- Displaces liquid in one channel of a 96-channel pipetting head: 12.5 µl for each millimetre of travel.
- Datum: the top of the cylinder block, piston at its dispensed position.
- It runs through a cup seal of 3.6 mm free bore, from 0 to 2.5 mm below the datum, into a barrel 4.2 mm wide that ends 46 mm below it.
- From the dispensed position it rises 32 mm and sinks 6 mm, at 20 mm/s. It must never leave the seal.
- Two plates drive it. The lower one lies from 14 to 18 mm above the datum and has a 4.2 mm hole. The upper one has a pocket 6.5 mm wide and 2.02 mm deep over it.
- Seal drag is about 1.6 N.
- Damp air and traces of salt buffer.
- 3,840 a year.

12.5 µl per millimetre means a 4 mm piston (12.57 mm²). It needs a head for the two plates to hold, 6 mm across and 2 mm high. Turned from 6 mm bar, over half of the shank's stock would become chips, 3,840 times a year. So it is headed from stainless 304 wire a little over 4 mm thick. The head takes about 5 mm of wire, little more than one diameter, as it is headed 0.2 mm too high. Heading holds that height only to about 0.1 mm, and the pocket leaves 0.02 mm. A head too high would keep the plates apart and be pinched; one 0.1 mm too low would have 0.12 mm of play, and lose about 1.5 µl whenever the piston turns back. So both faces of the head are turned, to a height of 2 mm +0/−0.02 mm, with a sharp corner under it so that it lies flat on the lower plate. The shank is then ground centreless where the seal runs.

The shank reaches 38 mm below the datum. Raised by 32 mm, the end is still 6 mm down, with full diameter from 4.5 mm, below the seal. Lowered by 6 mm it stops 2 mm short of the barrel's end.

The tip tapers from 3 to 4 mm over 1.5 mm. It enters the 3.6 mm seal without cutting its lip. The shank has 0.1 mm of room all round in the lower plate, and the head 0.25 mm in its pocket, so the piston can centre itself in its seal.

CAD program (FreeCAD, mm):

```python
"""Piston."""

import FreeCAD as App
import Part
from FreeCAD import Vector

PISTON_D = 4
EJECT_STROKE = 6
HEAD_PLATE_T = 8
CAPTURE_Z = (HEAD_PLATE_T + EJECT_STROKE, HEAD_PLATE_T + EJECT_STROKE + 4)
PISTON_HEAD = (6, 2)
PISTON_TIP = -38


def turned(profile):
    """A profile of (diameter, z) corners, revolved about z."""
    points = [Vector(d / 2, 0, z) for d, z in profile]
    section = Part.Face(Part.makePolygon(points + points[:1]))
    return section.revolve(Vector(0, 0, 0), Vector(0, 0, 1), 360)


result = turned([
    (0, PISTON_TIP),
    (PISTON_D - 1, PISTON_TIP),
    (PISTON_D, PISTON_TIP + 1.5),
    (PISTON_D, CAPTURE_Z[1]),
    (PISTON_HEAD[0], CAPTURE_Z[1]),
    (PISTON_HEAD[0], CAPTURE_Z[1] + PISTON_HEAD[1]),
    (0, CAPTURE_Z[1] + PISTON_HEAD[1]),
])
Part.show(result)
```
